- Job: support one side of a robot wrist's swinging housing, while a belt-driven shaft runs through the middle.
- Datum: the wrist's middle plane, on the bend axis; outward is positive.
- Fork cheek: inner face at 82 mm, outer at 108. It has a 74 mm bore, a 99 mm recess with its floor at 98 mm, and six M5 threads on an 86 mm circle.
- Housing: its side lies at 78 mm and holds a 50 × 72 × 12 bearing from 66 to 78 mm.
- Through shaft: two 17 × 35 × 10 bearings, at 62 to 72 and 98 to 108 mm.
- It goes in from outside, and a belt runs close over the outer face. The belt's pulley has a 42 mm flange, 2.5 mm off that face.
- Radial load: 5.5 kN at peak.
- 20 needed a year.

A bearing sits outside this piece and two sit inside it, so it becomes a stepped sleeve, turned from bar in 42CrMo4. Steel expands with the bearing rings, which keeps the press fits as the wrist warms.

The nose is 50.01 mm for the housing's bearing, with a 56 mm shoulder behind it that fills the 4 mm gap to the fork. A 73.96 mm spigot centres it in the cheek. The 98 mm flange is 10 mm thick and ends flush with the cheek. Its six screw heads are sunk 5.5 mm, clear of the belt.

Inside, a 34.98 mm bore takes both small bearings, and a 30 mm lip at the inner end stops the first. Two M4 threads beside the bore take button-head screws whose heads hold the outer one. These heads stand 2.2 mm high, which leaves 0.3 mm under the pulley's flange; a cap screw's 4 mm head would hit it.

The nose keeps a 7.5 mm wall. With 5.5 kN in the bearing's middle, 10 mm from the cheek, it bends with 6 MPa.

CAD program (FreeCAD, mm):

```python
"""Trunnion."""

import math
import FreeCAD as App
import Part
from FreeCAD import Vector

FIT = 0.04                                # play of a spigot, taken off the shaft
TIGHT = 0.02                              # interference of a press fit that a shoulder or screw backs
Z = Vector(0, 0, 1)


def polar(r, angle):
    return r * math.cos(math.radians(angle)), r * math.sin(math.radians(angle))


def circle_of(d, count, first=0):
    return [polar(d / 2, first + 360 * k / count) for k in range(count)]


def drum(d, z0, z1, x, y):
    return Part.makeCylinder(d / 2, z1 - z0, Vector(x, y, z0), Z)


POINT = 0.3             # height of a 118 degree drill point, in diameters


def passing(spots, top):
    """M5 clearance holes with counterbores."""
    holes = []
    for x, y in spots:
        holes += [drum(5.5, top - 11, top + 0.5, x, y), drum(10, top - 5.5, top + 0.5, x, y)]
    return holes


def tapped(spots, top, deep):
    """Blind M4 holes, with the core drilled deeper than the thread."""
    core, floor = 3.3, top - deep - 2.5 * 0.7
    holes = []
    for x, y in spots:
        holes += [drum(4, top - deep, top + 0.5, x, y),
                  drum(core, floor, top, x, y),
                  Part.makeCone(core / 2, 0, POINT * core, Vector(x, y, floor), -Z)]
    return holes


FORK_IN = 82
FORK_OUT = 108
KEEPER_BOLTS = [(-14.5, 14.5), (14.5, -14.5)]       # their heads lap the outer rings
TRUNNION_BOLTS, TRUNNION_D = circle_of(86, 6, 30), 74
INNER_BEARING = 62
SWING_SIDE = 78

# The profile (radius, z); every outside corner is broken
edge = 0.5
end = INNER_BEARING - 4
flange = FORK_OUT - 10
journal = (50 + TIGHT / 2) / 2
spigot = (TRUNNION_D - FIT) / 2
bore = (35 - TIGHT) / 2
TRUNNION = [
    (15 + edge, end),
    (journal - edge, end), (journal, end + edge),
    (journal, SWING_SIDE),
    (28 - edge, SWING_SIDE), (28, SWING_SIDE + edge),
    (28, FORK_IN),
    (spigot - edge, FORK_IN), (spigot, FORK_IN + edge),
    (spigot, flange),
    (49 - edge, flange), (49, flange + edge),
    (49, FORK_OUT - edge), (49 - edge, FORK_OUT),
    (bore + edge, FORK_OUT), (bore, FORK_OUT - edge),
    (bore, INNER_BEARING),
    (15 + edge, INNER_BEARING), (15, INNER_BEARING - edge),
    (15, end + edge),
]
TRUNNION_CUTS = passing(TRUNNION_BOLTS, FORK_OUT) + tapped(KEEPER_BOLTS, FORK_OUT, 9)

points = [Vector(r, 0, z) for r, z in TRUNNION]
profile = Part.Face(Part.makePolygon(points + points[:1]))
trunnion = profile.revolve(Vector(0, 0, 0), Z, 360)
for hole in TRUNNION_CUTS:
    trunnion = trunnion.cut(hole)

result = trunnion.removeSplitter()
Part.show(result)
```
